Wanted: the rear wall of a 3 lb combat robot, which also houses the battery and power switch. Datum: inner face x = 0, forward negative; y right from the middle; z from mid-height.
- Side members end at x 0, y ±63.3 to ±76, with 3.4 mm pilots at y ±69.65, z ±14, for No. 8 × 1 in countersunk thread-forming screws.
- Covers at z ±25.4 reach x 11; 3.1 mm holes at x 5.5, y ±23.2 and ±69.65, for No. 4 × 5/16 in thread-forming screws.
- Battery: 19 × 72 × 34 mm, 86 g, on edge, in 5 mm foam on its faces and 3 mm at its ends. It stands on 6 mm foam pads on the lower cover, its underside at z −20. It lifts out upward. A blow changes the robot's speed by 4 m/s in 5 ms.
- Gearmotor cans, 24.4 mm across with their axis at x −43.5, z 0, lie ahead of x −31, outboard of y ±31.
- Between and above them, hold a plug pair (8.1 × 15.5 mm section) and a fuse holder (8.1 × 17 × 11 mm), both removable upward.
- Switch: 12.7 × 12.7 × 6.35 mm, two 2.3 mm holes in opposite corners, 3.8 mm from both centre lines, keyed from behind.
- Lamp: 5 mm, visible from behind.
- 200 a year.

A blow of 4 m/s in 5 ms makes the 86 g pack push with 0.086 × 800 = 69 N. The bay's front wall is 2.5 mm thick, 38.4 mm high and spans 77 mm. As a freely supported beam it sees about 17 MPa.

I print the piece standing, in ABS at 80 % infill, so that this bending runs along the layers and the bay rises from the bed. Recess roofs slope at 45° and need no support.

The wall is 11 mm thick. Behind the pack a 3 mm recess holds the foam and leaves 8 mm. Deeper corner pockets save mass.

Two open cradles on the bay's front hold plugs and fuse holder; the lid keeps them in. The switch sits right of the bay on a block with nut slots, its bolts entering from above, and a 5.5 mm hole admits the key. The lamp is at the left. Small ribs locate the wall between the side members.

The model, in FreeCAD:

```python
"""Rear wall. Inner face on x = 0, with the battery bay, two cradles and the switch's seat ahead of it.

REAR_X, RAIL_END, BAY_FRONT, SWITCH_X and the x in XT60_AT count from the wheel axis, 43.5 ahead of that face.
"""

import math

import FreeCAD as App
import Part
from FreeCAD import Vector

FRAME_W = 152
RAIL_T = 12.7
WALL_H = 50.8
WALL_T = 11
REAR_X = 54.5
BED_EDGE = 0.4  # chamfer on the wall's four upright edges
INNER_W = FRAME_W - 2 * RAIL_T
RAIL_Y = (FRAME_W - RAIL_T) / 2
RAIL_END = REAR_X - WALL_T
FLOOR_Z = -WALL_H / 2
PRINT_PLAY = 0.3
HEAD_ANGLE = 82  # of the usual inch countersunk heads
REAR_SCREW_Z = (-14, 14)
FRAME_CLEAR = 4.5
FRAME_SINK = 9
LID_PILOT = 2.3
LID_PILOT_DEPTH = 7
LID_ROWS = 4
LID_Y = [-RAIL_Y + i * 2 * RAIL_Y / (LID_ROWS - 1) for i in range(LID_ROWS)]
LEAD_IN = 0.4
BATTERY = (19, 72, 34)
BAY_DEPTH, BAY_Y = 23.5, 38.5  # between its foam liners it takes packs to 22 x 75 x 36
BAY_WALL, BAY_SIDE_TOP, BAY_FRONT_TOP, BAY_LEAD = 2.5, 2, 13, 1
BAY_FRONT = RAIL_END - BAY_DEPTH - BAY_WALL
LINER, LINER_SUNK = (32, 72, 5), 3
PAD = (18, 16, 6)
PAD_SQUEEZE = 0.6
BATTERY_Z = FLOOR_Z + PAD[2] - PAD_SQUEEZE
LINER_Z = BATTERY_Z + BATTERY[2] / 2
WALL_POCKET_DEPTH = 8
REAR_POCKETS = [(-60, -42, -21, 14), (42, 62, 0, 22)]  # from, to, floor, top: in the corners beside the bay
REAR_RIB = (2, 2, 12)  # locates the wall beside each rail
CRADLE_L, CRADLE_WALL, CRADLE_LIP = 11, 1.6, 4  # of the battery's plug pair and of the fuse holder
SERVO_PLUG_Y = -55
XT60 = (8.1, 15.5, 16)
XT60_AT = (BAY_FRONT - PRINT_PLAY - XT60[0] / 2, -31.5, 16.75)  # middle of the face where the halves meet
HOLDER_Y = 12.5
HOLDER_Z = 4.4
SWITCH, SWITCH_Y, SWITCH_Z = (12.7, 12.7, 6.35), 55.5, -6
SWITCH_X = RAIL_END - 0.2 - SWITCH[0] / 2
SWITCH_HOLES, SWITCH_CLEAR = [(3.8, 3.8), (-3.8, -3.8)], 2.3
KEY_HOLE = 5.5
SWITCH_NUT_AF, SWITCH_NUT_H, SWITCH_NUT_Z = 4, 1.6, -19
SWITCH_SEAT_Z, SWITCH_SEAT_WALL, BRIDGE_STEP = SWITCH_Z - SWITCH[2] / 2, 1.3, 0.5
LAMP_D = 5
LAMP_RIM = 5.8
LAMP_AT = (SERVO_PLUG_Y, 19.5)
LAMP_SEAT = 3.4


def block(length, width, height, x, y, z):
    """A box standing with the middle of its base on x, y, z."""
    return Part.makeBox(length, width, height, Vector(x - length / 2, y - width / 2, z))


def prism(points, start, end):
    """An outline of (x, z) points, extruded along y from start to end."""
    corners = [Vector(x, start, z) for x, z in points]
    return Part.Face(Part.makePolygon(corners + corners[:1])).extrude(Vector(0, end - start, 0))


def countersunk(radius, sink_radius, angle, y, z):
    """A countersunk hole through the wall, from its outer face."""
    at, inward = Vector(WALL_T, y, z), Vector(-1, 0, 0)
    sink_depth = (sink_radius - radius) / math.tan(math.radians(angle / 2))
    hole = Part.makeCylinder(radius, WALL_T, at, inward)
    return hole.fuse(Part.makeCone(sink_radius, radius, sink_depth, at, inward))


front, seat_l = BAY_FRONT - RAIL_END, SWITCH[0] + SWITCH_SEAT_WALL
liner_y, liner_z = LINER[1] / 2 + PRINT_PLAY, LINER[0] / 2 + PRINT_PLAY
recesses = [*[(*pocket, WALL_POCKET_DEPTH) for pocket in REAR_POCKETS], (-liner_y, liner_y, LINER_Z - liner_z, LINER_Z + liner_z + LINER_SUNK, LINER_SUNK)]
cradles = [(XT60_AT[1] + XT60[2] / 2, XT60_AT[2] - XT60[1] / 2), (HOLDER_Y, HOLDER_Z)]
inside = front - XT60[0] - 2 * PRINT_PLAY
outside = inside - CRADLE_WALL
bolts = [(SWITCH_X - RAIL_END + x, SWITCH_Y - y) for x, y in SWITCH_HOLES]

wall = Part.makeBox(WALL_T, FRAME_W, WALL_H, Vector(0, -FRAME_W / 2, FLOOR_Z))
wall = wall.makeChamfer(BED_EDGE, [e for e in wall.Edges if e.BoundBox.ZLength > WALL_H / 2])
for start, end, floor, top, deep in recesses:  # their roofs slope, to print without support
    wall = wall.cut(prism([(0, floor), (deep, floor), (deep, top - deep), (0, top)], start, end))

added = []
for side in (-1, 1):
    added.append(block(*REAR_RIB, -REAR_RIB[0] / 2, side * (INNER_W / 2 - PRINT_PLAY - REAR_RIB[1] / 2), FLOOR_Z))
    added.append(block(-front, BAY_WALL, BAY_SIDE_TOP - FLOOR_Z, front / 2, side * (BAY_Y + BAY_WALL / 2), FLOOR_Z))
bay_wall = [(front, FLOOR_Z), (front + BAY_WALL, FLOOR_Z), (front + BAY_WALL, BAY_FRONT_TOP - BAY_LEAD),
            (front + BAY_WALL - BAY_LEAD, BAY_FRONT_TOP), (front, BAY_FRONT_TOP)]
added.append(prism(bay_wall, -BAY_Y, BAY_Y))
for y, floor in cradles:  # open above, so that what lies there lifts out; the lid keeps it in
    cradle = [(front, floor - CRADLE_WALL + outside - front), (front, floor), (inside, floor), (inside, floor + CRADLE_LIP - LEAD_IN),
              (inside - LEAD_IN, floor + CRADLE_LIP), (outside, floor + CRADLE_LIP), (outside, floor - CRADLE_WALL)]
    added.append(prism(cradle, y - CRADLE_L / 2, y + CRADLE_L / 2))
# seat of the switch, whose bolts go in from above
added.append(block(seat_l, 2 * (INNER_W / 2 - PRINT_PLAY - SWITCH_Y), SWITCH_SEAT_Z - FLOOR_Z, -seat_l / 2, SWITCH_Y, FLOOR_Z))
wall = wall.fuse(added).removeSplitter()

nut_w = SWITCH_NUT_AF + PRINT_PLAY
nut_r = nut_w / 2 / math.cos(math.radians(30))
for x, y in bolts:
    hole_l = SWITCH_SEAT_Z - FLOOR_Z - SWITCH_SEAT_WALL
    wall = wall.cut(Part.makeCylinder(SWITCH_CLEAR / 2, hole_l, Vector(x, y, SWITCH_SEAT_Z - hole_l)))
    # slots that the nuts slide into
    slot = [Vector(px, py, SWITCH_NUT_Z) for px, py in (
        (-seat_l, y - nut_w / 2), (x + nut_r / 2, y - nut_w / 2), (x + nut_r, y),
        (x + nut_r / 2, y + nut_w / 2), (-seat_l, y + nut_w / 2))]
    wall = wall.cut(Part.Face(Part.makePolygon(slot + slot[:1])).extrude(Vector(0, 0, -SWITCH_NUT_H - PRINT_PLAY)))
    # steps that let each slot's roof be bridged round its hole
    wall = wall.cut(block(SWITCH_CLEAR, nut_w, BRIDGE_STEP, x, y, SWITCH_NUT_Z))
    wall = wall.cut(block(SWITCH_CLEAR, SWITCH_CLEAR, 2 * BRIDGE_STEP, x, y, SWITCH_NUT_Z))

wall = wall.cut(countersunk(KEY_HOLE / 2, KEY_HOLE / 2 + 1, 90, SWITCH_Y, SWITCH_Z))
lamp_at = Vector(0, *LAMP_AT)
wall = wall.cut(Part.makeCylinder((LAMP_D + PRINT_PLAY) / 2, WALL_T, lamp_at, Vector(1, 0, 0)))
wall = wall.cut(Part.makeCylinder(LAMP_RIM / 2 + PRINT_PLAY, LAMP_SEAT, lamp_at, Vector(1, 0, 0)))
for z in REAR_SCREW_Z:
    for side in (-1, 1):
        wall = wall.cut(countersunk(FRAME_CLEAR / 2, FRAME_SINK / 2, HEAD_ANGLE, side * RAIL_Y, z))
for y in LID_Y:
    for side in (-1, 1):
        wall = wall.cut(Part.makeCylinder(LID_PILOT / 2, LID_PILOT_DEPTH, Vector(WALL_T / 2, y, side * WALL_H / 2), Vector(0, 0, -side)))

result = wall.removeSplitter()
Part.show(result)
```
